When an underwater vehicle is hoisted to its ship, two guide arms reach down over its lifting frame. One of these parts on each side leads the vehicle sideways until it hangs centrally between them.

Distances are from the vehicle's centre line.

- The arms' inner faces are 1,250 mm apart.
- The vehicle may arrive 250 mm off line.
- The part stands on a level steel tube, 50 mm wide, that runs across the vehicle from 180 to 809 mm out.
- An upright web, 8 mm thick, is welded behind it at 205 mm out and props it fore and aft.
- Loads: 5 kN sideways near the top, and 1 kN fore and aft.
- Height available: 450 mm.
- Wet, salty and knocked about; two a year.

A sloping edge does the guiding. It starts 300 mm out at the top and reaches 600 mm at the foot. An arm at 625 mm therefore still meets the slope when the vehicle is 250 mm off, and ends with 25 mm of play. Over a height of 400 mm the edge stands at 53°, steep enough for steel to slide on steel.

That shape is a flat plate, so it is laser cut from 8 mm S355 and welded to the tube. The inner edge is vertical, 190 mm out.

Sideways the plate is deep in the load's direction: 5 kN at the top gives little more than 10 MPa anywhere. Fore and aft it relies on the web. There, 1 kN at the top corner, 95 mm from the web, gives about 90 MPa over 100 mm of height. The top corner has a 15 mm radius, so that it doesn't dig into an arm.

The model, in build123d:

```python
"""Docking horn, drawn lying flat: X runs out from the vehicle's centre line, Y up from the top of the tube, Z through the plate."""

import math
from build123d import *

TRUSS_GAP = 180


def rounded(corners, closed=True):
    """Edges through corners (x, y); a corner (x, y, radius) is rounded."""
    points, turns = [Vector(*corner[:2]) for corner in corners], []
    for k, (corner, p) in enumerate(zip(corners, points)):
        if len(corner) == 2:
            turns.append([p])
            continue
        a, b = (points[k - 1] - p).normalized(), (points[(k + 1) % len(points)] - p).normalized()
        half, r = math.radians(a.get_angle(b)) / 2, corner[2]
        turns.append([p + a * (r / math.tan(half)), p + (a + b).normalized() * (r / math.sin(half) - r), p + b * (r / math.tan(half))])
    edges = []
    for turn, following in zip(turns, turns[1:] + (turns[:1] if closed else [turns[-1]])):
        if len(turn) == 3:
            edges.append(Edge.make_three_point_arc(*turn))
        if (following[0] - turn[-1]).length > 1e-4:
            edges.append(Edge.make_line(turn[-1], following[0]))
    return edges


def outline(corners, radius=0):
    """A face within the corners; radius rounds those that have none of their own."""
    corners = [(*c, radius) if radius and len(c) == 2 else c for c in corners]
    clockwise = sum(a[0] * b[1] - b[0] * a[1] for a, b in zip(corners, corners[1:] + corners[:1])) < 0
    return Face(Wire(rounded(corners[::-1] if clockwise else corners)))


def holes(diameter, points):
    with Locations(*points):
        Circle(diameter / 2, mode=Mode.SUBTRACT)


HORN_H, HORN_X = 400, (TRUSS_GAP + 10, 300, 600)
corners = [(HORN_X[0], 0), (HORN_X[2], 0), (HORN_X[1], HORN_H, 15), (HORN_X[0], HORN_H)]
t = 8
drill = ()
radius = 0

with BuildPart() as piece:
    with BuildSketch():
        add(outline(corners, radius))
        for diameter, points in drill:
            holes(diameter, points)
    extrude(amount=t)

result = piece.part
```
